Two upright posts join the wheeled base of a child-height robot to its shoulders. This is one of them; a year's build takes 60.

Datum: the top face of the base plate, on the post's axis.
- The base plate (5 mm) and the shoulder beam (3 mm, underside at 683 mm) each have one 9 mm hole on the axis.
- Sheet brackets bear on a plane 15 mm behind the axis, with M5 screws at heights 193, 451 and 571 mm.
- A block bears on a plane 15 mm outboard, with M5 screws at 203 and 227 mm.
- When staff lift the robot by its handle, this post takes 125 N upward, 230 mm behind its axis.
- Heights of the brackets should be adjustable during assembly.
- Dry indoor use.

The post is mostly a place to bolt things to, at heights that may shift during assembly. A slotted 30 x 30 aluminium profile gives that on all four sides, and its faces lie on the two mounting planes, 15 mm from the axis. A plain tube would need a drilled hole for every bracket and a nut inside it.

Strength is ample. The lift bends the post with 125 x 0.23 = 29 N m. The section's modulus is about 2,500 mm³, which makes 12 MPa.

The profile is sawn to 683 mm, the distance between base plate and beam. Its 6.8 mm core is the tapping size for M8, so both ends are tapped 20 mm deep without drilling. One screw through each neighbour's 9 mm hole then closes the frame. The 8 mm slots take M5 drop-in nuts, which can be added after the post is standing.

CAD program (build123d, mm):

```python
"""Spine."""

import math
from build123d import *

def sin(degrees):
    return math.sin(math.radians(degrees))


def cos(degrees):
    return math.cos(math.radians(degrees))


CHASSIS_Z = 34
CHASSIS_T = 5
FLOOR_Z = CHASSIS_Z + CHASSIS_T
SPINE = 30
SPINE_CORE = 6.8
SPINE_THREAD = 8
SPINE_TAP = 20
SPINE_SLOT = [(4.1, 15), (4.1, 12.8), (8.3, 12.8), (8.3, 10.2), (4, 6)]  # half of a slot 8 in a 30 x 30 profile
BEAM_Z = 722
UP = (Align.CENTER, Align.CENTER, Align.MIN)
CUT = Mode.SUBTRACT


def pins(places, d, z0, z1, mode=Mode.ADD, on=Plane.XY):
    """Round bosses or holes from z0 to z1, at places on a plane."""
    with Locations(*[on.location * Pos(x, y, min(z0, z1)) for x, y in places]):
        Cylinder(d / 2, abs(z1 - z0), align=UP, mode=mode)


def rod(d, z0, z1, mode=Mode.ADD, on=Plane.XY):
    pins([(0, 0)], d, z0, z1, mode, on)


SPINE_L = BEAM_Z - FLOOR_Z
SPINE_QUARTER = [(SPINE / 2, SPINE / 2 - 1), (SPINE / 2 - 1, SPINE / 2), *SPINE_SLOT, *[(-x, y) for x, y in SPINE_SLOT[::-1]]]
SPINE_SECTION = [(round(x * cos(a) - y * sin(a), 3), round(x * sin(a) + y * cos(a), 3)) for a in (0, 90, 180, 270) for x, y in SPINE_QUARTER]

with BuildPart() as spine:
    with BuildSketch():
        Polygon(*SPINE_SECTION, align=None)
        Circle(SPINE_CORE / 2, mode=CUT)
    extrude(amount=SPINE_L)
    rod(SPINE_THREAD, 0, SPINE_TAP, CUT)
    rod(SPINE_THREAD, SPINE_L - SPINE_TAP, SPINE_L, CUT)

result = spine.part
```
